Under the deck of a pool robot, a push button with a long stem is pressed out by a spring. This part guides the stem, carries the spring and ends the stroke. Two bosses lie 27 mm to each side of the button's axis and take 3.5 mm thread-forming screws from below; their end faces are the datum. The stem tapers, 10.6 mm across at the datum at rest and 10.7 mm when pressed. The spring is 16 mm across outside and 14 mm inside, stands 24 mm high on the datum plane, and pushes with 9 to 14 N. The button's flange, a ring from 11.5 to 15.5 mm radius, has its underside 15 mm above the datum at rest and must stop after 7 mm. It all works in pool water with fine sand. 60,000 are needed a year.

A stem that slides wet and ungreased wants acetal, which also stays stable in water. The part is one flat moulding with a tube on it, made in a two-plate mould and gated at an ear.

The plate is 2.5 mm thick, with ears 10 mm wide out to the two screws. Its 11.1 mm hole leaves the stem 0.4 to 0.5 mm of play, so sand washes through and does not jam it. The spring stands on the plate round the stem, which keeps it roughly central.

The tube is the stop. It rises 8 mm above the plate, so the flange lands on it after exactly 7 mm, and a hard push goes through the tube into the plate, not into the spring. At 29 mm across and about 2 mm thick, its rim lies wholly under the flange. Its bore of 24.6 mm stays clear of the spring, and a 1.2 mm radius eases the inner corner at its foot.

The model, in OpenSCAD:

```openscad
// Button carrier. Z = 0 is the plate's underside; the datum, where the bosses' end faces meet the plate, is its upper side at Z = 2.5.

$fn = 96;

WALL = 2.5;
DRAFT = 1.0;
SIDES = [1, -1];
CLEAR = 3.9;
WELL_Z = 208;
BUTTON_R = 13.5;
BUTTON_TRAVEL = 7;
CARRIER_Z = 186;
CARRIER_SCREW = 27;
SLOT_W = 10;
STEM_D = 11;
FILLET = 1.2;
eps = 0.01;

stop = WELL_Z - WALL - 2 - BUTTON_TRAVEL - CARRIER_Z;

// The round middle of the plate and the drafted boss on it.
module body() {
    r = BUTTON_R + 1;
    rotate_extrude()
        polygon([
            [0, 0],
            [r, 0],
            [r, WALL],
            [r - (stop - WALL) * tan(DRAFT), stop],
            [0, stop]
        ]);
}

module arms() {
    linear_extrude(WALL)
        hull()
            for (s = SIDES)
                translate([0, s * CARRIER_SCREW])
                    circle(d = SLOT_W);
}

// The boss's bore, widening upwards, with a fillet around its floor.
module bore() {
    r = BUTTON_R - 1.2;
    fillet_x = r - FILLET * (1 - sin(DRAFT)) / cos(DRAFT);
    steps = 16;
    rotate_extrude()
        polygon(concat(
            [[0, WALL]],
            [for (i = [0 : steps])
                let (a = -90 + (90 - DRAFT) * i / steps)
                [fillet_x + FILLET * cos(a), WALL + FILLET + FILLET * sin(a)]],
            [[r + (stop + eps - WALL) * tan(DRAFT), stop + eps],
             [0, stop + eps]]
        ));
}

difference() {
    union() {
        body();
        arms();
    }
    bore();
    for (s = SIDES)
        translate([0, s * CARRIER_SCREW, -eps])
            cylinder(d = CLEAR, h = WALL + 2 * eps);
    translate([0, 0, -eps])
        cylinder(d = STEM_D + 0.1, h = WALL + 2 * eps);
}
```
